This part joins a 1 kW servo motor to the back of a greased reducer inside a robot's upper arm, and keeps the grease in. All positions are about the common axis, angles as seen from the motor. The reducer has a flange of Ø159 with twelve M6 screws on Ø147 from 15°, which pass on into the arm, and a cover of Ø120 that stands 2 proud. Its Ø28 input sleeve stands 14 proud of the flange and turns at up to 5,500 rpm. Its grease outlet, at radius 53 and 0°, continues in a pipe with an M12×1.5 end. The motor has a pilot of Ø70 × 3, four M6 screws on Ø90 at 45°, and 8 mm under their heads. Two M6 posts for a cable clamp stand at radius 57.7, at 94° and 162°. The motor weighs 3 kg and gives 3.2 N m. Make 400 a year.

Everything that matters here is concentric, so the flange is turned from 6061-T6, with both pilots and the seal's seat true to each other, and then drilled.

Its outside matches the reducer's Ø159. The thickness of 18 stacks up from the axis features: 2.2 of recess for the proud cover, 7.5 for a 28 × 40 × 7 shaft seal, a lip of 4.8 behind it, and 3.5 for the motor's pilot. The seal runs on the input sleeve and keeps grease out of the motor. An O-ring of 126 × 2 lies in a face groove 1.5 deep, between the cover and the bolt circle.

The twelve long screws pass through 6.6 mm holes. The motor's four threads are blind and stop short of the grease room. Only the M12×1.5 outlet goes through to it. The two post threads are 10 deep.

CAD program (FreeCAD, mm):

```python
"""J2 motor flange. The motor's side lies at Z = 0, the reducer's at Z = 18. The brief's 0° lies on +Y, and its 90° on +X."""

import math
import FreeCAD as App
import Part
from FreeCAD import Vector

PITCH = {6: 1}
CLEARANCE = {6: 6.6}
LEAD_IN = 0.5


def circle(diameter, count, start=0.0):
    """Evenly spaced places on a bolt circle."""
    turns = [math.radians(start + 360 * k / count) for k in range(count)]
    return [Vector(diameter / 2 * math.cos(t), diameter / 2 * math.sin(t), 0) for t in turns]


def turned(outline):
    """The solid that an outline of (radius, height) sweeps about Z."""
    points = [Vector(r, 0, z) for r, z in outline]
    face = Part.Face(Part.makePolygon(points + points[:1]))
    return face.revolve(Vector(0, 0, 0), Vector(0, 0, 1), 360)


def through_hole(d, spot):
    """A hole right through the flange."""
    return Part.makeCylinder(d / 2, J2_FLANGE_T + 2, spot - Vector(0, 0, 1))


def tapped_hole(d, depth, spot):
    """A blind thread from the motor's side. Its tap drill goes deeper."""
    drill = d - PITCH[d]
    drilled = depth + 2.5 * PITCH[d]
    outline = [(0, 0), (d / 2, 0), (d / 2, depth), (drill / 2, depth), (drill / 2, drilled), (0, drilled + 0.3 * drill)]
    return turned(outline).translated(spot)


def lathe_part(outline, chamfers=()):
    """A ring about Z from its section (radius, height), with a lead-in at the listed corners."""
    section = []
    for k, (r, z) in enumerate(outline):
        if k not in chamfers:
            section.append((r, z))
            continue
        for end_r, end_z in (outline[k - 1], outline[(k + 1) % len(outline)]):
            part = LEAD_IN / math.hypot(end_r - r, end_z - z)
            section.append((r + part * (end_r - r), z + part * (end_z - z)))
    return turned(section)


def face_groove(o_ring, face):
    """The corners of an O-ring's groove, from outside in: it squeezes the cord by a quarter."""
    hole, cord = o_ring
    outer, inner = hole / 2 + 1.2 * cord, hole / 2 - 0.2 * cord
    return [(outer, face), (outer, face - 0.75 * cord), (inner, face - 0.75 * cord), (inner, face)]


SERVO_PILOT, SERVO_PILOT_H = 70, 3
SERVO_PCD = 90
UNIT_FLANGE, UNIT_COVER = 159, 120
RECESS_DEPTH = 2.2  # over a reducer's cover
DRAIN_PLUG = 12
J2_FLANGE_T, SEAL = 18, (28, 40, 7)
J2_O_RING = (126, 2)
DRUM_ANGLE = 38

J2_CASE_SCREWS = circle(147, 12, 15)
J2_MOTOR_SCREWS = circle(SERVO_PCD, 4, 45)
J2_DRAIN = Vector(0, 53, 0)
DRUM_LOOP = App.Rotation(Vector(0, 0, 1), -DRUM_ANGLE)  # its X points midway between the two posts
POST_HOLES = [DRUM_LOOP.multVec(Vector(48, y, 0)) for y in (32, -32)]

J2_FLANGE = [(SERVO_PILOT / 2, 0), (UNIT_FLANGE / 2, 0), (UNIT_FLANGE / 2, J2_FLANGE_T), *face_groove(J2_O_RING, J2_FLANGE_T), (UNIT_COVER / 2, J2_FLANGE_T),
             (UNIT_COVER / 2, J2_FLANGE_T - RECESS_DEPTH), (SEAL[1] / 2, J2_FLANGE_T - RECESS_DEPTH), (SEAL[1] / 2, J2_FLANGE_T - RECESS_DEPTH - SEAL[2] - 0.5),
             (SEAL[0] / 2 + 2, J2_FLANGE_T - RECESS_DEPTH - SEAL[2] - 0.5), (SEAL[0] / 2 + 2, SERVO_PILOT_H + 0.5), (SERVO_PILOT / 2, SERVO_PILOT_H + 0.5)]
J2_FLANGE_HOLES = [through_hole(CLEARANCE[6], spot) for spot in J2_CASE_SCREWS]
J2_FLANGE_HOLES += [tapped_hole(6, 10, spot) for spot in J2_MOTOR_SCREWS + POST_HOLES]
J2_FLANGE_HOLES.append(through_hole(DRAIN_PLUG, J2_DRAIN))

flange = lathe_part(J2_FLANGE, [0, 1, 2, 7, 9])
result = flange.cut(J2_FLANGE_HOLES)
Part.show(result)
```
